A robot's tilting wrist hangs between two pivots, and this is the driven one. Heights are from the wrist centre along the tilt axis. The wrist body has a 40 mm pocket with its floor at 31 mm and its rim at 33.5 mm. A sealed 40 x 52 x 7 mm bearing sits with its inner face at 36.5 mm. A thin gear cup, 35.5 mm outside, enters from outside; its hub is 23 mm across with an 11 mm bore and bears at 34 mm. A clamp hub lies on the cup's hub, under the screws' heads; its 10.96 mm spigot passes the cup's bore, reaches down to 31.5 mm and centres the cup in this part. Six M4 screws on a 17 mm circle and two 3 mm pins on an 18 mm circle run from the cup's hub through this part into the wrist body. The joint passes 23 Nm at peak, and the bearing takes up to about 150 N sideways and as much along the axis. The cup's floor must be free to flex. 200 are needed a year, for indoor use.

The gear cup has to sit inside the bearing, which leaves very little wall: between a 37 mm bore for the cup and the 40 mm bearing it is 1.5 mm. I therefore turn this part from C45 steel rather than aluminium.

A 39.97 mm spigot centres it in the wrist's pocket. A 43 mm collar locates the bearing's inner ring at 36.5 mm and stays 0.3 mm off the wrist's face, so the part seats on the pocket's floor only. The bearing seat is also 39.97 mm, for retaining compound.

The cup's hub stands on a 23 mm boss, 3 mm thick, whose 11 mm bore takes the clamp hub's spigot. Round it the floor is cut 1 mm lower, so the cup's thin floor can flex without touching.

The screws have close 4.3 mm holes. The pins lock the cup to the wrist body, so they pass through here in 3.05 mm holes. The spigot does the centring, and the pins don't fight it.

The model, in build123d:

```python
"""Drive trunnion."""

import math
from collections import namedtuple
from build123d import *

Turned = namedtuple("Turned", "start outside inside")
Holes = namedtuple("Holes", "kind size plane spots depth sink", defaults=(0,))


def circle(d, count, start=0):
    return [(d / 2 * math.cos(a), d / 2 * math.sin(a)) for a in (math.radians(start + 360 * k / count) for k in range(count))]


def top(z):
    return Plane.XY.offset(z)


PITCH = {3: 0.5, 4: 0.7, 5: 0.8, 6: 1, 10: 1, 16: 1.5}  # M10 and M16 are fine threads
CLEARANCE, CLOSE = {3: 3.4, 4: 4.5, 5: 5.5, 10: 11}, {4: 4.3, 5: 5.3}  # ISO 273, medium and fine
COUNTERBORE = {3: 6, 4: 8, 5: 10, 10: 22}
LEAD_IN = 0.5
EDGE = 0.4
CUP_BOSS = 23
CUP_BORE = 11
CUP_BOSS_PCD = 17
CUP_ROOM = 37
CUP_PIN = 3
CUP_PIN_PCD = 18
CUP_PIN_PLAY = 0.05
RING_BEARING = (40, 52, 7)
BEARING_BOND, END_GAP = 0.03, 0.3  # play of the spigot in its pocket, and of the bearing's ring in retaining compound; gap between the collar and the wrist's face
WRIST_HALF = 33.5
BEARING_FLOOR = 36.5
TRUNNION_SEAT, TRUNNION_FLOOR, J5_BOSS, TRUNNION_END, TRUNNION_COLLAR = 31, 33, 34, 45, 43
TRUNNION_D = RING_BEARING[0] - BEARING_BOND
DRIVE_TRUNNION = Turned(TRUNNION_SEAT,
    [(TRUNNION_D, WRIST_HALF + END_GAP), (TRUNNION_COLLAR, BEARING_FLOOR), (TRUNNION_D, TRUNNION_END)],
    [(CUP_BORE, J5_BOSS), (CUP_ROOM, TRUNNION_END)])
BOSS_SPOTS, PIN_SPOTS = circle(CUP_BOSS_PCD, 6, 30), circle(CUP_PIN_PCD, 2)
TRUNNION_HOLES = Holes("close", 4, top(J5_BOSS), BOSS_SPOTS, J5_BOSS - TRUNNION_SEAT)
TRUNNION_PINS = Holes("ream", CUP_PIN + CUP_PIN_PLAY, top(J5_BOSS), PIN_SPOTS, TRUNNION_HOLES.depth + 1)  # two pins pass the trunnion, and lock the flexspline to the wrist body


def contour(shape):
    """The half section of a turned piece as (radius, z), up the outside and down the inside, its outer corners chamfered."""
    sides = []
    for steps in (shape.outside, shape.inside):
        starts = [shape.start] + [step[1] for step in steps]
        sides.append([p for z, (d, end, *cone) in zip(starts, steps) for p in (Vector(d / 2, z), Vector((cone or [d])[0] / 2, end))])
    ring, points = sides[0] + sides[1][::-1], []
    for a, b, c in zip(ring[-1:] + ring, ring, ring[1:] + ring[:1]):
        size = min(EDGE, (b - a).length / 3, (c - b).length / 3)
        square = size > 0 and b.X > 0 and (b - a).normalized().cross((c - b).normalized()).Z > 0.9
        points += [b + (a - b).normalized() * size, b + (c - b).normalized() * size] if square else [b]
    return [(p.X, p.Y) for p, q in zip(points, points[1:] + points[:1]) if (p - q).length > 1e-6]


def section(points):
    return Face(Wire.make_polygon([(r, 0, z) for r, z in points]))


def half_section(shape):
    return section(contour(shape))


def bore_section(mouth, steps, lead=LEAD_IN):
    """The half section of a stepped bore that goes down from z = mouth: steps (diameter, down to z), with a lead-in."""
    points = [(0, mouth), (steps[0][0] / 2 + lead, mouth)]
    for z, (d, end) in zip([mouth - lead] + [step[1] for step in steps], steps):
        points += [(d / 2, z), (d / 2, end)]
    return section(list(dict.fromkeys(points + [(0, steps[-1][1])])))


def hole_steps(holes):
    m, depth = holes.size, holes.depth
    if holes.kind == "tap":
        return [(m, -depth), (m - PITCH[m], -depth - 2 * PITCH[m])]
    if holes.kind == "ream":
        return [(m, -depth), (m - 0.2, -depth - 1)]
    if holes.kind == "bored":
        return [(COUNTERBORE[m], -holes.sink), (CLEARANCE[m], -depth)]
    if holes.kind == "close":
        return [(CLOSE[m], -depth)]
    return [(CLEARANCE[m] if holes.kind in ("clear", "sunk") else m, -depth)]


def places(holes, lift=0):
    return [holes.plane.location * Pos(x, y, lift) for x, y in holes.spots]


def drill(*patterns):
    """Cuts patterns of holes in the piece that is being built."""
    cutters = []
    for holes in patterns:
        lead = (2.24 * holes.size - CLEARANCE[holes.size]) / 2 if holes.kind == "sunk" else 0  # ISO 10642
        cutter = Solid.revolve(bore_section(0, hole_steps(holes), lead), 360, Axis.Z)
        cutters += [place * cutter for place in places(holes)]
    add(cutters, mode=Mode.SUBTRACT)


with BuildPart() as trunnion:
    revolve(half_section(DRIVE_TRUNNION), Axis.Z)
    with BuildSketch(top(J5_BOSS)):  # room for the cup's floor to flex
        Circle(CUP_ROOM / 2)
        Circle(CUP_BOSS / 2, mode=Mode.SUBTRACT)
    extrude(amount=TRUNNION_FLOOR - J5_BOSS, mode=Mode.SUBTRACT)
    drill(TRUNNION_HOLES, TRUNNION_PINS)

result = trunnion.part
```
